This seal lies between a robot wrist's cast housing and the cover over a greased gear train.

Measured from the wrist's bend axis, with x toward the elbow:
- The cover's rim is the line stretched round circles at (−19, ±19) of radius 24, (131, 0) of radius 43 and (205, 0) of radius 24 mm.
- Nine M4 screws clamp it, with about 3 kN each: (−30, ±30), (32.5, ±34), (97.5, ±34), (160, ±28) and (220, 0).
- The cover stands 0.8 mm off the housing.
- Gear rooms open into the joint: radius 33.5 mm at x = 0 and 131, radius 29 mm at x = 40 and 91. No loose edge may hang into them.

Grease is on the inside, metal dust outside. The yearly need is 400.

Nitrile stands up to the grease, and a flat shape can be cut straight from 1 mm sheet. In the 0.8 mm gap it is squeezed by a fifth.

The screws have to manage that squeeze, so I keep the rubber narrow: a band 5 mm wide along the cover's rim. It is about 630 mm long. With the ears that makes some 3,750 mm², and 9 × 3,000 N gives about 7.2 MPa. Rubber over the whole land would spread the same force thinner.

The screws stand inside the band, so each gets an ear of 5.5 mm radius round a 4.5 mm hole. The ears join the band, and also keep the gasket in place during assembly. They can't be much larger: at x = 97.5 the ear passes the gear room by about 0.1 mm before it is squeezed.

The part in CadQuery (millimetres):

```python
"""Left wrist gasket."""

import math
import cadquery as cq

CLEARANCE = {3: 3.4, 4: 4.5, 5: 5.5, 6: 6.6, 8: 9, 10: 11, 12: 13.5}


def polar(radius, angle, centre=(0, 0)):
    return centre[0] + radius * math.cos(math.radians(angle)), centre[1] + radius * math.sin(math.radians(angle))


def grid(xs, ys):
    return tuple((x, y) for x in xs for y in ys)


GASKET = 1
SPUR_PITCH = 1 * 29
IDLER_PITCH = 1 * 51
J6_APEX = SPUR_PITCH + 2 * IDLER_PITCH
LEFT_R = 43
NOSE_CORNER = 19
SCREW_SIZE = 4
LEFT_COVER_SCREWS = grid((-30,), (-30, 30)) + grid((32.5, 97.5), (-34, 34)) + grid((160,), (-28, 28)) + ((220, 0),)
LEFT_NOSE = tuple((-NOSE_CORNER, way * NOSE_CORNER, LEFT_R - NOSE_CORNER) for way in (1, -1))
COVER_OUTLINE = (*LEFT_NOSE, (J6_APEX, 0, LEFT_R), (205, 0, 24), (J6_APEX, 0, LEFT_R))
GASKET_BAND, GASKET_EAR = 5, 5.5


def tangents(circles):
    """The straight from each circle to the next."""
    lines = []
    for (x0, y0, r0), (x1, y1, r1) in zip(circles, circles[1:] + circles[:1]):
        out = math.degrees(math.atan2(y1 - y0, x1 - x0) - math.acos((r0 - r1) / math.hypot(x1 - x0, y1 - y0)))
        lines.append((polar(r0, out, (x0, y0)), polar(r1, out, (x1, y1))))
    return lines


def outline(circles, inset=0):
    """The closed band round these circles."""
    lines = tangents(tuple((x, y, r - inset) for x, y, r in circles))
    sketch = cq.Workplane("XY").moveTo(*lines[0][0])
    for (_, b), (c, _) in zip(lines, lines[1:] + lines[:1]):
        sketch = sketch.lineTo(*b)
        if math.dist(b, c) > 0.001:
            sketch = sketch.tangentArcPoint(c, relative=False)
    return sketch.close()


rim = outline(COVER_OUTLINE).extrude(GASKET)
opening = outline(COVER_OUTLINE, GASKET_BAND).extrude(GASKET)
screws = cq.Workplane("XY").pushPoints(LEFT_COVER_SCREWS)
ears = screws.circle(GASKET_EAR).extrude(GASKET)
holes = screws.circle(CLEARANCE[SCREW_SIZE] / 2).extrude(GASKET)

result = rim.cut(opening).union(ears).cut(holes)
```
